Inside a rover's geared wheel, two aluminium plates hold three planet gears between them. Three posts keep the plates apart and parallel; this is one post.

- Distance between the plates: 14 mm.
- Posts stand on a 38 mm radius, midway between the planets. An M4 screw passes through the outboard plate and each post into a thread in the inboard plate.
- Planets: 46.6 mm across, on a 27.6 mm radius. Outside them turns a ring gear with a 98.6 mm bore. Nothing may touch either.
- The outboard plate carries a wheel bearing, which pushes sideways with 350 N at 30 mm from the inboard plate.
- Runs in grease, at motor temperature.
- 480 a year.

The bearing's push tips the outboard plate with 350 x 0.030 = 10.5 N m. Three posts on a 38 mm radius answer with at most 2 x 10.5/(3 x 0.038) = 184 N each, so strength is no issue. Equal length and square ends matter more, since they set the plates parallel.

That makes it a plain turned tube, 14 mm long, with a 4.5 mm bore for the screw. An outside diameter of 10 mm gives 63 mm² of end face, and 184 N adds only 3 MPa. It stays 5.7 mm from the planets and 6.3 mm from the ring gear.

I choose 6061-T6, which is light and turns easily. As the motor warms, three posts of one metal grow alike, so the plates stay parallel; the posts also outgrow their steel screws a little, which keeps the joint tight. With no thread or shoulder, either end can go first.

The part in build123d (millimetres):

```python
"""Carrier post, on its own axis. z counts from the outer face of the wheel's suspension arm: the inboard plate ends at 111, the outboard plate starts at 125."""

from build123d import *

END_PLATE_TOP = 111
CARRIER_Z = 125
CLEAR = {3: 3.4, 4: 4.5, 5: 5.5, 6: 6.6, 8: 9, 10: 10.5}  # ISO 273


def broken(profile):
    """A turned profile of (diameter, z) or (diameter, z, chamfer), as points (radius, z) with its chamfers cut."""
    corners, points = [Vector(p[0] / 2, p[1]) for p in profile], []
    for k, (corner, given) in enumerate(zip(corners, profile)):
        near = (corners[k - 1], corners[(k + 1) % len(corners)])
        points += [corner + (n - corner).normalized() * given[2] for n in near] if len(given) > 2 else [corner]
    return [(p.X, p.Y) for p in points]


def outline(points, radius=0, plane=Plane.XY):
    """A sketch through the points, with its corners rounded."""
    with BuildSketch(plane) as sketch:
        Polygon(*points, align=None)
        if radius:
            fillet(sketch.vertices(), radius)
    return sketch.sketch


def spin(profile, mode=Mode.ADD):
    revolve(outline(broken(profile), plane=Plane.XZ), Axis.Z, mode=mode)


def ring_of(bore, outside, start, end, chamfer=0):
    """The profile of a plain ring."""
    return [(d, z, chamfer) if chamfer else (d, z) for d, z in ((bore, start), (outside, start), (outside, end), (bore, end))]


CARRIER_POST = ring_of(CLEAR[4], 10, END_PLATE_TOP, CARRIER_Z)
profile = CARRIER_POST

with BuildPart() as piece:
    spin(profile)

result = piece.part
```
